- Two servo leads enter a small plastic case through its side wall. This part closes the opening round them.
- Datum: middle of the opening, on the wall's outer face.
- Opening: 13.4 mm high and 9.0 mm wide, in a wall 2.1 mm thick. The case's seam crosses it, so it is open to the rear until the back half goes on.
- Leads: one in a sleeve of 3.4 mm, with four bare wires of 1.1 mm beside it. Their middle is 1.2 mm below the datum. Outside the case they run off to the front.
- The leads are already plugged in, with connectors too big for a snug hole, when this part is fitted from the rear.
- A tie round both leads, 7.4 mm across, lies just inside. It bears on this part when somebody tugs at them.
- The part must stay in place without screws or glue.
- 1,000 a year, handled by pupils.

Because the leads are plugged in first, a closed ring cannot be threaded over them. The 6.4 mm hole therefore has a mouth 3.8 mm wide towards the front, which passes the 3.4 mm sleeve and then the wires one by one.

- A neck of 13 × 8.6 mm fills the opening with 0.2 mm of play on each side.
- Outside, a cap of 18 × 11.5 × 2 mm covers the gap. At the rear it passes the opening by 0.4 mm, and still by 0.2 mm when the plate lies forward in its play. A cap 11.2 mm wide, with the same front edge, would pass it by only 0.1 mm, and a slit of 0.1 mm would then show there. Inside, a lug at each end stands out 1.2 mm behind the wall. Wall and lugs have 0.2 mm of play, so the plate slides in from the rear and is trapped when the case closes.
- The neck is hollow, 6.4 mm wide inside, and the 7.4 mm tie cannot pass it.

It is moulded in ABS. The mould parts under the cap, and two slides form the grooves between cap and lugs. The hole's outer rim is rounded by 0.3 mm. But the leads run off to the front, over the mouth, and its edges are still sharp as drawn: on the cap's outer face they must be rounded by 0.3 mm too before the part is made.

CAD program (FreeCAD, mm):

```python
"""Lead plate. z = 0 lies on the case's wall; x runs to the rear, y up, and the origin is the middle of the neck."""

import math

import FreeCAD as App
import Part
from FreeCAD import Vector

WALL, DRAFT, PIN_DRAFT = 2.1, 1, 0.6
LEAD_IN = 0.3
PLATE_H, PLATE_W, PLATE_T, PLATE_R = 18, 11.5, 2, 1
PLATE_Y, PLATE_Z = 28, 0.65  # the cap's middle: above the case's foot, and in front of its seam; the hole's place below is measured likewise
LEAD_HOLE_D, LEAD_HOLE_Y, LEAD_HOLE_Z = 6.4, 26.8, -0.2
NECK_H, NECK_W, NECK_WALL, NECK_PLAY = 13, 8.6, 1.1, 0.2  # passes the wall
LUG_OUT, LUG_T, LUG_W = 1.2, 1.2, 4.4  # catch behind the wall
MOUTH_W = 3.8  # open to the front, so that the plate slides over the sleeve and the wires once they are plugged in
NECK_L = WALL + NECK_PLAY + LUG_T


def outline(x, y, z, w, h, r=0):
    """Rectangle around (x, y) at height z, with corners of radius r."""
    x0, x1, y0, y1 = x - w / 2, x + w / 2, y - h / 2, y + h / 2
    if r == 0:
        return Part.makePolygon([Vector(x0, y0, z), Vector(x1, y0, z), Vector(x1, y1, z), Vector(x0, y1, z), Vector(x0, y0, z)])
    up = Vector(0, 0, 1)
    return Part.Wire([
        Part.makeLine(Vector(x0 + r, y0, z), Vector(x1 - r, y0, z)),
        Part.makeCircle(r, Vector(x1 - r, y0 + r, z), up, 270, 360),
        Part.makeLine(Vector(x1, y0 + r, z), Vector(x1, y1 - r, z)),
        Part.makeCircle(r, Vector(x1 - r, y1 - r, z), up, 0, 90),
        Part.makeLine(Vector(x1 - r, y1, z), Vector(x0 + r, y1, z)),
        Part.makeCircle(r, Vector(x0 + r, y1 - r, z), up, 90, 180),
        Part.makeLine(Vector(x0, y1 - r, z), Vector(x0, y0 + r, z)),
        Part.makeCircle(r, Vector(x0 + r, y0 + r, z), up, 180, 270),
    ])


def tapered(x, y, w, h, reach, taper, r=0):
    """Block from z = 0 to reach, narrowing by taper degrees on each side."""
    inset = abs(reach) * math.tan(math.radians(taper))
    end = outline(x, y, reach, w - 2 * inset, h - 2 * inset, r - inset if r else 0)
    return Part.makeLoft([outline(x, y, 0, w, h, r), end], True, True)


plate = tapered(LEAD_HOLE_Z - PLATE_Z, 0, PLATE_W, PLATE_H, PLATE_T, DRAFT, 1.5 * PLATE_R)
plate = plate.makeFillet(PLATE_R, [e for e in plate.Edges if e.CenterOfMass.z > PLATE_T - 0.01])

neck = tapered(0, 0, NECK_W, NECK_H, -NECK_L, PIN_DRAFT)
lug_h = NECK_H + 2 * LUG_OUT
lugs = Part.makeBox(LUG_W, lug_h, LUG_T, Vector(-LUG_W / 2, -lug_h / 2, -NECK_L))
plate = plate.fuse(neck).removeSplitter().fuse(lugs).removeSplitter()
plate = plate.cut(tapered(0, 0, NECK_W - 2 * NECK_WALL, NECK_H - 2 * NECK_WALL, -NECK_L, -PIN_DRAFT))

plate = plate.cut(Part.makeCylinder(LEAD_HOLE_D / 2, PLATE_T, Vector(0, LEAD_HOLE_Y - PLATE_Y, 0))).removeSplitter()
rim = [
    e for e in plate.Edges
    if e.CenterOfMass.z > PLATE_T - 0.01
    and isinstance(e.Curve, Part.Circle)
    and abs(e.Curve.Radius - LEAD_HOLE_D / 2) < 0.001
]
plate = plate.makeFillet(LEAD_IN, rim)

for reach in (PLATE_T, -NECK_L):
    plate = plate.cut(tapered(-PLATE_W / 2, LEAD_HOLE_Y - PLATE_Y, PLATE_W, MOUTH_W, reach, -PIN_DRAFT))

result = plate.removeSplitter()
Part.show(result)
```
